Two cast steel eyes, whose pins are 1,280 mm apart, are joined by this piece into a levelling rod for a palletizing robot. The rod both pushes and pulls, with up to 12.6 kN, and swings with the arm, so it should be light. Each eye ends in a 45 mm collar whose face stands 90 mm from the pin. Beyond the collar is a shank, 30 mm long, that can be machined to suit this piece. The eyes are bored to their distance in one fixture, once they are joined to this piece. The rod works in flour dust and is hosed down. Yearly need: 500.

Buckling matters more than stress in a rod this long, so a tube is the right section. Cold-drawn tube of 42 × 3 mm has 368 mm² and carries 12.6 kN at 34 MPa. Over 1,280 mm Euler's formula gives 89 kN, but that is 242 MPa, more than the 235 MPa at which S235 yields. Johnson's formula, which allows for yielding, gives about 65 kN, five times the load. A solid bar with the same resistance to buckling would be 32 mm across and weigh 2.2 times as much.

S235 welds to the cast eyes without preheating at this wall. The 42 mm outside stays within the 45 mm collars, and the 36 mm bore takes the shanks, which line the eyes up for welding.

The length is 1,280 − 2 × 90 = 1,100 mm. A plain saw cut is accurate enough, because the eyes are bored only after welding. Paint protects the outside.

The part in OpenSCAD (millimetres):

```openscad
// Rear rod.

$fn = 96;

eps = 0.01;

LOWER_ARM = 1280;
ROD_TUBE = [42, 3];  // cold-drawn, EN 10305
ROD_TUBE_START = 90;

d = ROD_TUBE[0];
z0 = ROD_TUBE_START;
z1 = LOWER_ARM - ROD_TUBE_START;
bore = ROD_TUBE[0] - 2 * ROD_TUBE[1];

translate([0, 0, z0])
    difference() {
        cylinder(d = d, h = z1 - z0);
        translate([0, 0, -eps])
            cylinder(d = bore, h = z1 - z0 + 2 * eps);
    }
```
